A packing machine stands on a welded cabinet, 660 mm wide, and this is the upper front member of its frame. At each end it meets a side member of 50 mm square section whose end is cut at 45 degrees; a 2 mm deck is welded on top. Measured from the middle of the front face, two M10 bolts pass from front to back at 255 mm to each side, at mid-height. They clamp a steel angle that carries the edge of the machine, and a person leaning there puts 0.84 kN on one bolt. Round each bolt goes a sleeve, 18 mm in diameter and cut to length, which is slid in from behind and welded. We build 200 cabinets a year, for indoor use.

The rail has to join two 50 mm members at a corner and bear bolts pulled up hard across it. Square tube of S235, 50 x 50 x 1.5, matches the side members and welds to them. Both ends are sawn at 45 degrees, 660 mm over the long face, so the corners close without open tube ends.

A 1.5 mm wall would cave in under an M10 bolt, so the sleeves take the clamping force. That sets two sizes of hole: 11 mm in the front wall, which only the bolt passes and against which the sleeve stops, and 18.5 mm in the rear wall, through which the sleeve enters. At 48.5 mm the sleeve then ends flush with the rear face. Sawing and drilling are all the work there is.

The part in build123d (millimetres):

```python
"""Top front rail. The origin lies on the tube's axis, 25 mm behind the middle of the front face; z is up."""

from build123d import *

FRONT = (0, -1, 0)
BACK = (0, 1, 0)
SIDES = (-1, 1)
CLEAR = {3: 3.4, 4: 4.5, 5: 5.5, 6: 6.6, 8: 9, 10: 11, 12: 13.5}  # ISO 273, medium
CAB_W = 660
TUBE, TUBE_WALL = 50, 1.5
OUTRIGGER_BOLT_X = 255
OUTRIGGER_TUBE = (18, 3)


def pins(points, way, d, length, mode=Mode.ADD):
    """Cylinders that start at the points and run along the way."""
    with Locations(*(Plane(p, z_dir=way) for p in points)):
        Cylinder(d / 2, length, align=(Align.CENTER, Align.CENTER, Align.MIN), mode=mode)


def holes(points, way, d, depth):
    pins(points, way, d, depth, Mode.SUBTRACT)


def moved(points, by):
    return [tuple(a + b for a, b in zip(p, by)) for p in points]


def tube_section(size, wall, plane=Plane.YZ):
    with BuildSketch(plane) as section:
        RectangleRounded(size, size, wall + 1)
        RectangleRounded(size - 2 * wall, size - 2 * wall, 1, mode=Mode.SUBTRACT)
    return section.sketch


def mitred_rail(length, points, way, d, depth=TUBE_WALL):
    """A frame rail along x, mitred at both ends, with its long face toward -y and one row of holes."""
    with BuildPart() as rail:
        extrude(tube_section(TUBE, TUBE_WALL), length / 2, both=True)
        for s in SIDES:
            split(bisect_by=Plane((s * (length - TUBE) / 2, 0, 0), z_dir=(s, 1, 0)), keep=Keep.BOTTOM)
        holes(points, way, d, depth)
    return rail.part


bolts = [(s * OUTRIGGER_BOLT_X, -TUBE / 2, 0) for s in SIDES]
with BuildPart() as rail:
    add(mitred_rail(CAB_W, bolts, BACK, CLEAR[10]))
    holes(moved(bolts, (0, TUBE, 0)), FRONT, OUTRIGGER_TUBE[0] + 0.5, TUBE_WALL)

result = rail.part
```
